- Shows at a glance, from above and from the side, how a valve's disc stands. It sits on the actuator's shaft and turns 90° with it.
- Heights are from the actuator's flat roof.
- Shaft: 14 mm, top at 20 mm, with two flats 10 mm apart over its top 10 mm and an M6 thread in its end.
- Washers and a clip round the shaft, 22 mm across, stand 3.6 mm high and are to be covered.
- Two yellow arrows plug in, opposite each other, in line with the flats. Each slopes at 58° and is 1.8 mm thick measured upright. Its tip lies 17.6 mm from the axis and may carry 0.6 mm of gate. Its 2.08 mm peg, 14 mm from the axis, reaches 4.5 mm below it.
- Room: 52 mm high.
- It comes off with hand tools, to fit a switch box.
- Splashed, 0 to 50 °C.
- 6,000 a year.

Seen from the side as well as from above, the arrows need a sloping face, so the dial is a hollow cone on a 39 mm skirt. It is injection moulded in black polypropylene, which water does not harm and against which yellow stands out.

- **Drive:** a socket 7 mm deep fits the shaft's flats, so they carry the turn. One M6 screw only holds the dial down, through a 2 mm web on the shaft's end; its head sits in a pocket.
- **Height:** the web rests on the shaft and leaves the skirt 0.5 mm above the roof, so it does not rub.
- **Recesses:** four, a quarter turn apart, with 0.1 mm round an arrow. Two are used, and these have a notch at the tip for the arrow's gate.
- **Peg holes:** 2 mm, a press fit. A boss behind each makes the hole about 4.5 mm deep; the cone's wall alone would give 2.2 mm.
- **Walls:** about 2 mm in the cone and skirt, just over 1 mm under the recesses, but only 0.7 mm at the inner edge of the two gate notches.

CAD program (OpenSCAD, mm):

```openscad
// Indicator. z = 0 is the skirt's lower edge, 0.5 mm above the actuator's roof.

$fn = 96;

GATE_ROOM = 0.6;  // for the vestige of a moulding's gate
SHAFT_D = 14;
SHAFT_FLATS = 10;
FLATS_H = 10;
DIAL_D = 39;
SKIRT_H = 7.5;
CONE_D = 24;
CONE_H = 19.5;
DIAL_H = 25;
DIAL_WALL = 2;
// an arrow plugs into its recess by a peg
ARROW_DROP = 1.8;
PEG_AT = 14;
PEG_D = 2;
PEG_END = 10;
PEG_DRAFT = 0.6;
// before an arrow's tip, where it is gated
GATE_NOTCH_W = 1.4;
GATE_NOTCH_Z = 8.6;
ARROW = [[12.4, -2.5], [14.6, -2.5], [14.6, -5], [17.6, -0.6], [17.6, 0.6], [14.6, 5], [14.6, 2.5], [12.4, 2.5]];  // seen from above

SHAFT_DRAFT = 0.6;
eps = 0.01;

r = DIAL_D / 2;
top = CONE_D / 2;
hub = CONE_H - FLATS_H + 3;

// Points of the short counterclockwise arc from a to b.
function arc(a, b, radius, steps = 24) =
    let (
        d = b - a,
        c = (a + b) / 2 + [-d[1], d[0]] / norm(d) * sqrt(radius * radius - d * d / 4),
        from = atan2(a[1] - c[1], a[0] - c[0]),
        to = atan2(b[1] - c[1], b[0] - c[0])
    )
    [for (i = [0 : steps]) let (t = from + (to - from) * i / steps) c + radius * [cos(t), sin(t)]];

// Revolves a closed outline of [radius, place along the axis].
module turned(profile) {
    rotate_extrude() polygon(profile);
}

// An arrow that lies on the indicator's cone, with upright sides.
module arrow_plate(play = 0, proud = 0) {
    intersection() {
        turned([
            [r, SKIRT_H - ARROW_DROP], [top, CONE_H - ARROW_DROP],
            [top, CONE_H + proud], [r, SKIRT_H + proud]
        ]);
        linear_extrude(DIAL_H) offset(delta = play) polygon(ARROW);
    }
}

// An arrow's peg, or the boss that takes it; it ends within the arrow's thickness.
module arrow_post(d) {
    top_drop = ARROW_DROP / 2;
    h = CONE_H - PEG_END;
    bevel = 0.3;
    intersection() {
        translate([PEG_AT, 0, PEG_END])
            turned([
                [0, 0], [d / 2 - bevel, 0], [d / 2 + bevel * tan(PEG_DRAFT), bevel],
                [d / 2 + h * tan(PEG_DRAFT), h], [0, h]
            ]);
        turned([[0, 0], [r, 0], [r, SKIRT_H - top_drop], [top, CONE_H - top_drop], [0, CONE_H - top_drop]]);
    }
}

module dial_body() {
    turned(concat(
        [
            [5.7, DIAL_H], [5.5, CONE_H + DIAL_WALL], [3.3, CONE_H + DIAL_WALL], [3.3, hub], [8.5, hub], [8.7, CONE_H - 1],
            [top - 1.7, CONE_H - 1], [r - DIAL_WALL - 0.2, SKIRT_H - 0.7], [r - DIAL_WALL, 0], [r + 0.15, 0], [r, SKIRT_H], [top, CONE_H]
        ],
        arc([top - 0.7, CONE_H + 0.3], [6.5, DIAL_H], 12)
    ));
}

// The shaft's bore with its two flats, narrowing upwards.
module shaft_bore() {
    h = CONE_H - hub;
    low = eps * tan(SHAFT_DRAFT);
    high = -h * tan(SHAFT_DRAFT);
    round_r = SHAFT_D / 2 + 0.15;
    flat = (SHAFT_FLATS + 0.3) / 2;
    translate([0, 0, hub]) intersection() {
        translate([0, 0, -eps]) cylinder(h = h + eps, r1 = round_r + low, r2 = round_r + high);
        rotate([90, 0, 0]) linear_extrude(DIAL_D, center = true)
            polygon([[-flat - low, -eps], [flat + low, -eps], [flat + high, h], [-flat - high, h]]);
    }
}

module peg_hole() {
    translate([PEG_AT, 0, PEG_END - eps])
        cylinder(
            h = CONE_H - PEG_END + eps,
            r1 = PEG_D / 2 - eps * tan(PEG_DRAFT),
            r2 = PEG_D / 2 + (CONE_H - PEG_END) * tan(PEG_DRAFT)
        );
}

module gate_notch() {
    translate([max([for (p = ARROW) p[0]]) - GATE_ROOM, -GATE_NOTCH_W / 2, GATE_NOTCH_Z])
        cube([2 * GATE_ROOM, GATE_NOTCH_W, CONE_H - GATE_NOTCH_Z]);
}

difference() {
    union() {
        dial_body();
        for (a = [0 : 90 : 270]) rotate(a) arrow_post(PEG_D + 2.4);
    }
    shaft_bore();
    for (a = [0 : 90 : 270]) rotate(a) {
        arrow_plate(play = 0.1, proud = 1);
        peg_hole();
    }
    for (a = [90, 270]) rotate(a) gate_notch();
}
```
